At the top and bottom of a tumbling gimbal, motor or encoder wiring stands open and needs closing against fingers. Each end is a 188 mm square face with 24 mm corners cut off, 253 mm from the axis about which the gimbal turns. On it lies a round flange, 162 mm across and 8 mm thick, and parts and cables rise up to 31 mm above the face. Two 16 mm cable holes come up outside that flange, 78 mm to one side of the centre and 46 mm either way. Four M5 threads lie at 72 mm in both directions. The closed end must stay within 320 mm of the turning axis, and weight so far out should be low. Sixty are needed a year.

At 60 a year a mould or press tool doesn't pay, and the shape is simple, so the cap is milled hollow from aluminium plate in two set-ups.

It is 39 mm high with a 6 mm end, which leaves 33 mm inside for parts that rise 31 mm. Its corner then sweeps √(292² + 94²) = 307 mm, inside the 320 mm limit.

The pocket is 162.4 mm across and so centres the cap on the 162 mm flange without a further pilot. Bays 19 mm wide run out to the two cable holes and leave the side wall 6.5 mm thick there.

The corners stay solid to carry the screws. Their heads are sunk 27 mm, so 12 mm of metal remains under them and a 25 mm screw is long enough. No head stands out of a part that spins.

The model, in FreeCAD:

```python
"""Boss cap. Z0 is the gimbal's end face, 253 from the axis about which the gimbal turns; Z points away from that axis."""

import FreeCAD as App
import Part
from FreeCAD import Vector
from math import atan2, cos, degrees, radians, sin

LEAD_IN = 0.6
CAP_END_T, CAP_FOOT, CAP_PLAY, CAP_BAY = 6, 12, 0.4, 36
BOSS_HALF, BOSS_CUT, BOSS_END, BOSS_CAP_END = 94, 24, 253, 292
BOSS_CABLE_HOLES, BOSS_CABLE_D, BOSS_CAP_SCREW = [(-78, 46), (-78, -46)], 16, 72
BODY = 140
MOUNT_D = BODY + 22
CLEAR = {5: 5.5}
COUNTERBORE = {5: 9.5}


def polar(r, angle):
    return Vector(r * cos(radians(angle)), r * sin(radians(angle)), 0)


def corners(x, y):
    return [(x, y), (-x, y), (-x, -y), (x, -y)]


def both_halves(points):
    return points + [(-x, y) for x, y in reversed(points)]


def octagon(half, cut):
    return both_halves([(half - cut, -half), (half, cut - half), (half, half - cut), (half - cut, half)])


def cable_bay(x, y, cable_d, depth):
    """A rounded end about the cable way, widening into the round pocket."""
    centre = Vector(x, y, 0)
    angle = degrees(atan2(y, x))
    r = (cable_d + 3) / 2
    sides = []
    for side in (-1, 1):
        inner = polar((MOUNT_D - cable_d - 5) / 2, angle + side * CAP_BAY)
        along = (inner - centre).normalize()
        out = Vector(side * along.y, -side * along.x, 0) * r
        sides.append((centre + out, inner + out))
    (start, start_inner), (end, end_inner) = sides
    wire = Part.Wire([
        Part.Arc(start, centre + polar(r, angle), end).toShape(),
        Part.LineSegment(end, end_inner).toShape(),
        Part.LineSegment(end_inner, start_inner).toShape(),
        Part.LineSegment(start_inner, start).toShape(),
    ])
    return Part.Face(wire).extrude(Vector(0, 0, depth))


def cap_pocket(cable_holes, cable_d, depth):
    """Centres the cap on the housing's flange; a bay leads to each cable way."""
    pocket = Part.makeCylinder((MOUNT_D + CAP_PLAY) / 2, depth)
    # the cylinder's seam lies in the first bay
    x, y = cable_holes[0]
    pocket.rotate(Vector(0, 0, 0), Vector(0, 0, 1), degrees(atan2(y, x)))
    bays = [cable_bay(x, y, cable_d, depth) for x, y in cable_holes]
    return pocket.multiFuse(bays).removeSplitter()


def cap_holes(points, length):
    holes = []
    for x, y in points:
        holes.append(Part.makeCylinder(CLEAR[5] / 2, length + 2, Vector(x, y, -1)))
        holes.append(Part.makeCylinder(COUNTERBORE[5] / 2, length - CAP_FOOT + 1, Vector(x, y, CAP_FOOT)))
    return holes


def make_cap(section, length, screws):
    points = [Vector(x, y, 0) for x, y in section]
    cap = Part.Face(Part.makePolygon(points + points[:1])).extrude(Vector(0, 0, length))
    cap = cap.makeChamfer(LEAD_IN, [e for e in cap.Edges if e.BoundBox.ZLength < 1])
    cap = cap.cut(cap_pocket(BOSS_CABLE_HOLES, BOSS_CABLE_D, length - CAP_END_T))
    for hole in cap_holes(screws, length):
        cap = cap.cut(hole)
    return cap.removeSplitter()


result = make_cap(octagon(BOSS_HALF, BOSS_CUT), BOSS_CAP_END - BOSS_END, corners(BOSS_CAP_SCREW, BOSS_CAP_SCREW))
Part.show(result)
```
